A mast leans about a hinge and is then clamped by hand. This piece, one on each side of the mast, is what the clamp grips. Design the one for the gearbox side; ten a year.

Datum: the hinge axis, x forward, y up, z outward from the leaning carriage's flat side plate. A base, which does not lean, has its top at y = 114. In it are M6 threads at x = −14, 22 and 58, all at z = 16; the flat land ends at z = 31.

An M12 clamp bolt runs through the carriage along z, at x = 13, y = 150 when upright. It swings 20° backward about the hinge. Outside your piece it has a thick washer, 24 across. The bolt pulls with 35 kN. Your side must hold 395 Nm by friction, wet, and must also stop the bolt at both ends of the swing. Spray and dirt are normal.

The clamp needs a flat plate against the carriage and a foot on the base, so the piece is an angle, milled from a 6061-T6 block. Both walls are 8 thick. The foot reaches 25 out, inside the land, and takes three M6 screws.

A slot of 12.2 follows the bolt's arc, at √(13² + 150²) = 150.6 from the hinge. It spans exactly 20°, so its round ends are the stops. The plate's rim runs 12 from the slot's centre line, which is the washer's own radius; the washer therefore bears on metal right across, beside the slot.

At a wet friction of 0.1, one face holds 35,000 × 0.1 × 0.15 = 525 Nm against the 395 asked. If it slips, the bolt meets the slot's end with 395 / 0.15 = 2.6 kN. The plate's edges run from the slot's two ends down to the foot's full length of 88, so that push goes straight into the screws.

The model, in CadQuery:

```python
"""Near quadrant."""

import math
import cadquery as cq


def swung(point, angle, out=0):
    """A point of a side view, turned about its origin and moved outwards from it."""
    radius = math.hypot(*point) + out
    turned = math.atan2(point[1], point[0]) + math.radians(angle)
    return radius * math.cos(turned), radius * math.sin(turned)


CLEAR = {3: 3.4, 4: 4.5, 5: 5.5, 6: 6.6, 8: 9, 10: 11, 16: 17.5}
HINGE_Z = -86
LEAN_RANGE = 20
DISC_TOP = 28
SPINE_BACK = 2
SPINE_FRONT = 24
SPINE_MID = (SPINE_BACK + SPINE_FRONT) / 2
CLAMP = (SPINE_MID, 150)
CLAMP_HOLE = 12.2
QUADRANT_T, QUADRANT_FOOT, QUADRANT_SPAN, QUADRANT_RIM, QUADRANT_BLEND = 8, 25, (-22, 66), 12, 9
QUADRANT_Z = DISC_TOP - HINGE_Z
QUADRANT_SCREWS, QUADRANT_SCREW_Y = (-14, 22, 58), 16


def tangent(point, centre, radius, hand):
    """Where a line from the point touches the circle."""
    dx, dy = point[0] - centre[0], point[1] - centre[1]
    angle = math.atan2(dy, dx) + hand * math.acos(radius / math.hypot(dx, dy))
    return centre[0] + radius * math.cos(angle), centre[1] + radius * math.sin(angle)


side = 1

upright, leaning = (swung(CLAMP, a) for a in (0, LEAN_RANGE))
rear, front = (QUADRANT_SPAN[0], QUADRANT_Z + QUADRANT_T), (QUADRANT_SPAN[1], QUADRANT_Z + QUADRANT_T)

body = (
    cq.Workplane("XY")
    .moveTo(rear[0], QUADRANT_Z)
    .lineTo(front[0], QUADRANT_Z)
    .lineTo(*front)
    .lineTo(*tangent(front, upright, QUADRANT_RIM, 1))
    .tangentArcPoint(swung(CLAMP, 0, QUADRANT_RIM), relative=False)
    .tangentArcPoint(swung(CLAMP, LEAN_RANGE, QUADRANT_RIM), relative=False)
    .tangentArcPoint(tangent(rear, leaning, QUADRANT_RIM, -1), relative=False)
    .lineTo(*rear)
    .close()
    .extrude(side * QUADRANT_FOOT)
    .edges(cq.selectors.NearestToPointSelector((rear[0], rear[1], side * QUADRANT_FOOT / 2)))
    .fillet(QUADRANT_BLEND)
)

# the clamp's curved slot
slot = (
    cq.Workplane("XY")
    .moveTo(*swung(CLAMP, 0, CLAMP_HOLE / 2))
    .threePointArc(swung(CLAMP, LEAN_RANGE / 2, CLAMP_HOLE / 2), swung(CLAMP, LEAN_RANGE, CLAMP_HOLE / 2))
    .tangentArcPoint(swung(CLAMP, LEAN_RANGE, -CLAMP_HOLE / 2), relative=False)
    .tangentArcPoint(swung(CLAMP, 0, -CLAMP_HOLE / 2), relative=False)
    .tangentArcPoint(swung(CLAMP, 0, CLAMP_HOLE / 2), relative=False)
    .close()
    .extrude(side * QUADRANT_FOOT)
)

# above the foot only the plate stays
above_foot = (
    cq.Workplane("XY")
    .box(2 * CLAMP[1], CLAMP[1], QUADRANT_FOOT, centered=(True, False, True))
    .translate((0, rear[1], side * (QUADRANT_T + QUADRANT_FOOT / 2)))
)

screw_holes = (
    cq.Workplane("XZ", origin=(0, rear[1], 0))
    .pushPoints([(x, side * QUADRANT_SCREW_Y) for x in QUADRANT_SCREWS])
    .circle(CLEAR[6] / 2)
    .extrude(QUADRANT_T)
)

result = body.cut(slot).cut(above_foot).cut(screw_holes)
```
